Please design the top and rear wall of the rear hood on a mine inspection robot. Measure from the robot's middle, y to the rear, z from the ground.

It is welded between side walls with inner faces at x = ±163.5 mm, and onto a ledge at z = 201 that starts at y = 323. Stay ahead of y = 335, to leave the ledge's screws free. At y = -191 it meets the front hood, whose roof is at z = 412. Leads under the deck reach z = 354.

A 10 kg payload needs a flat deck at least 300 mm long and no higher than 370 mm.

The rear wall takes 22 mm switches at x = 135, z = 320 and 268, and an M12 breather at x = -130, z = 320. A heat sink outside and a resistor inside, both centred on x = 0, z = 282, pass 140 W through the wall. The sink's holes are at ±45, ±32 from there, the resistor's at ±28.5, 0. Spray and coal dust; 30 a year.

Two roof levels, the riser and the rear wall come from one blank of 1.5 mm 5052, laser-cut and bent three times. This alloy bends to a 1.5 mm inside radius and welds well, and no seam crosses the roof.

The high roof continues the front hood at 412 mm as far as y = 5. From there the deck lies at 358 mm, its underside 2.5 mm above the leads, and runs 323 mm to the rear wall at y = 328. Spread over the deck, 98 N bends it by less than 2 mm, even if its edges are free to turn.

Aluminium also suits the heat path. Through 1.5 mm of it, even over only 50 × 50 mm, 140 W costs less than 1 K.

The switches get 22.5 mm holes and the breather 12.5 mm. Six 4 mm holes take press-in studs for sink and resistor, so that no loose screw passes the skin there.

CAD program (FreeCAD, mm):

```python
"""Cover roof."""

import math

import FreeCAD as App
import Part
from FreeCAD import Vector

HULL_TOP = 192
RIM_T = 4
RIM_TOP = HULL_TOP + RIM_T
GASKET_GAP = 2
SKIN_T, SKIN_R, FLANGE_T = 1.5, 1.5, 3
FLANGE_Z = RIM_TOP + GASKET_GAP
DECK_Z = FLANGE_Z + FLANGE_T
COVER_X = 165
TAIL_Y = 328
RISER_Y = 5
SEAM_Y = -192
LOW_ROOF = 358
HIGH_ROOF = 412
COVER_START = SEAM_Y + GASKET_GAP / 2
SKIN_X = COVER_X - SKIN_T
COVER_LINE = [(COVER_START, HIGH_ROOF), (RISER_Y, HIGH_ROOF), (RISER_Y, LOW_ROOF), (TAIL_Y, LOW_ROOF), (TAIL_Y, DECK_Z)]
LEDGE_END_X = 45
VENT_THREAD = 12
PANEL_THREAD = 22
REAR_PANEL = {"Stop button": (135, 320), "Start button": (135, 268), "Breather": (-130, 320)}  # in the cover's rear wall
SINK_Z = 282
SINK_STUDS = [(u * LEDGE_END_X, v * 32) for u in (-1, 1) for v in (-1, 1)]
RESISTOR_STUDS = [(-28.5, 0), (28.5, 0)]


def rounded(corners):
    """A face through (y, z) corners; a third number rounds that corner."""
    points = [Vector(0, c[0], c[1]) for c in corners]
    stops = []
    for i, (corner, point) in enumerate(zip(corners, points)):
        if len(corner) == 2:
            stops.append((point,))
            continue
        radius = corner[2]
        a = (points[i - 1] - point).normalize()
        b = (points[(i + 1) % len(points)] - point).normalize()
        half = a.getAngle(b) / 2
        start = point + a * (radius / math.tan(half))
        middle = point + (a + b).normalize() * (radius / math.sin(half) - radius)
        end = point + b * (radius / math.tan(half))
        stops.append((start, middle, end))
    edges = []
    for stop, following in zip(stops, stops[1:] + stops[:1]):
        if len(stop) == 3:
            edges.append(Part.Arc(*stop).toShape())
        edges.append(Part.LineSegment(stop[-1], following[0]).toShape())
    return Part.Face(Part.Wire(edges))


def folds(line, t, r, inner=False):
    """Corners of one face of a folded sheet whose metal lies to the right of the line."""
    ways = [Vector(b[0] - a[0], b[1] - a[1], 0).normalize() for a, b in zip(line, line[1:])]
    corners = []
    for point, a, b in zip(line, ways[:1] + ways, ways + ways[-1:]):
        shift = Vector(a.y + b.y, -a.x - b.x, 0) * (t * inner / (1 + a.dot(b)))
        turn = a.cross(b).z
        radius = () if abs(turn) < 1e-6 else (r + t * ((turn < 0) != inner),)
        corners.append((point[0] + shift.x, point[1] + shift.y, *radius))
    return corners


def folded(line, t, r):
    return rounded(folds(line, t, r) + folds(line, t, r, True)[::-1])


def drill(points, d, y0, y1):
    """Pins along y for plain holes at (x, z) points."""
    return [Part.makeCylinder(d / 2, y1 - y0, Vector(x, y0, z), Vector(0, 1, 0)) for x, z in points]


profile = folded(COVER_LINE, SKIN_T, SKIN_R)
profile.translate(Vector(-SKIN_X, 0, 0))
p = profile.extrude(Vector(2 * SKIN_X, 0, 0))

pins = []
for name, spot in REAR_PANEL.items():
    pins += drill([spot], (VENT_THREAD if name == "Breather" else PANEL_THREAD) + 0.5, TAIL_Y - SKIN_T, TAIL_Y)
pins += drill([(x, SINK_Z + z) for x, z in SINK_STUDS + RESISTOR_STUDS], 4, TAIL_Y - SKIN_T, TAIL_Y)

result = p.cut(pins)
Part.show(result)
```
